An optical encoder inside a motor's rear cap needs its disc and circuit board shielded from dust and stray light at up to 100 °C. The board is 66 mm across and 1.6 mm thick, and lies on a round housing 68 mm across, whose wider flange is 28 mm below the board's top; three M3 screws with 5.6 mm heads, at radius 29 mm and 30°, 150° and 270°, must hold both board and shield to it. Measured from the board's top, two sockets stand 5.6 mm high at radius 22 mm, one of 6 × 12.1 mm at 90° and one of 4 × 8.1 mm at 330°, the longer sides square to the radius, and their plugs go in from above; 3,000 a year.

One moulded cup does all of it, with a foam frame round each socket. Black PBT with 30% glass keeps its shape at 100 °C and shuts out light.

The roof's inside is 4 mm above the board, which leaves room for the parts on it. Three wells, 7.2 mm wide inside, reach down from the roof, and their 2 mm floors press the board onto the housing. The same screws thus hold both, and their heads lie below the roof.

The skirt reaches 19 mm below the board's top and overlaps the housing with about half a millimetre of play. That long, narrow gap keeps dust out without a seal.

Two windows, 1 mm larger all round than the sockets, let the plugs in. Left open, that 1 mm lets dust and light in to the board. So a frame of black closed-cell EPDM foam, of a grade rated for 100 °C, 3 mm wide and 5 mm thick, is slipped over each socket before the cup goes on. The roof overlaps it by 2 mm and squeezes it to 4 mm, which closes the gap. The board's designer is asked to keep those 3 mm round each socket free of other parts. The roof's top is at 6 mm, just above the sockets. Walls are 2 to 2.4 mm thick, and 3.9 mm where the wells run into the skirt; a slight sink mark there does no harm. The skirt and wells are tapered to leave the mould.

The model, in FreeCAD:

```python
"""Encoder cover. A cup whose three wells press the board onto the housing; z = 0 is the board's top."""

import math
import FreeCAD as App
import Part
from FreeCAD import Vector

CORE_DRAFT = 1.5
M3_CLEAR = 3.4
ENCODER_D = 68
BOARD_SCREW_R, BOARD_ANGLES = 29, (30, 150, 270)
SOCKET_R = 22
SOCKET_PITCH = 2
SOCKETS = (((2, 4), 90), ((1, 2), 330))  # rows and ways in a row, and angle: harness, thermal switches
COVER_WALL, COVER_ROOM, COVER_SKIRT, COVER_WELL_R = 2, 4, 19, 3.6


def polar(r, angle, z=0):
    return Vector(r * math.cos(math.radians(angle)), r * math.sin(math.radians(angle)), z)


def cup(r_bottom, r_top, z_top, radius):
    """A drafted plug from the skirt's rim up to z_top, with its top edge rounded."""
    body = Part.makeCone(r_bottom, r_top, z_top + COVER_SKIRT, Vector(0, 0, -COVER_SKIRT))
    return body.makeFillet(radius, [e for e in body.Edges if e.CenterOfMass.z > z_top - 0.1])


def rounded_rectangle(x, y, radius, z):
    edges = []
    corners = [Vector(sx * (x / 2 - radius), sy * (y / 2 - radius), z) for sx, sy in ((1, 1), (-1, 1), (-1, -1), (1, -1))]
    for i, centre in enumerate(corners):
        angle = 90 * i
        edges.append(Part.makeCircle(radius, centre, Vector(0, 0, 1), angle, angle + 90))
        side = polar(radius, angle + 90)
        edges.append(Part.makeLine(centre + side, corners[(i + 1) % 4] + side))
    return Part.Wire(edges)


def socket_size(ways, margin=0):
    rows, in_a_row = ways
    return (rows + 1) * SOCKET_PITCH + 2 * margin, (in_a_row + 2) * SOCKET_PITCH + 0.1 + 2 * margin


r, top = ENCODER_D / 2 + 0.6, COVER_ROOM + COVER_WALL
cover = cup(r + COVER_WALL, r + COVER_WALL - 0.3, top, 1.5).cut(cup(r, r - 0.3, COVER_ROOM, 0.8))

# the bosses run 1 mm up into the roof
boss_r, slope = COVER_WELL_R + COVER_WALL + 0.3, math.tan(math.radians(1))
bosses = [
    Part.makeCone(boss_r - COVER_ROOM * slope, boss_r + slope, COVER_ROOM + 1, polar(BOARD_SCREW_R, a))
    for a in BOARD_ANGLES
]
cover = cover.multiFuse(bosses).removeSplitter()

cuts = []
well_depth = top - COVER_WALL
for a in BOARD_ANGLES:
    floor_r = COVER_WELL_R - well_depth * math.tan(math.radians(CORE_DRAFT))
    cuts.append(Part.makeCone(floor_r, COVER_WELL_R, well_depth, polar(BOARD_SCREW_R, a, COVER_WALL)))
    cuts.append(Part.makeCylinder(M3_CLEAR / 2, COVER_WALL + 1, polar(BOARD_SCREW_R, a)))

inset = COVER_WALL * math.tan(math.radians(2))
for ways, angle in SOCKETS:
    x, y = socket_size(ways, 1)  # a foam frame round the socket, squeezed under the roof, closes the gap
    window = Part.makeLoft([
        rounded_rectangle(x, y, 1, COVER_ROOM),
        rounded_rectangle(x - 2 * inset, y - 2 * inset, 1 - inset, top),
    ], True, True)
    place = App.Placement(polar(SOCKET_R, angle), App.Rotation(Vector(0, 0, 1), angle))
    cuts.append(window.transformed(place.toMatrix()))

for tool in cuts:
    cover = cover.cut(tool)

result = cover.removeSplitter()
Part.show(result)
```
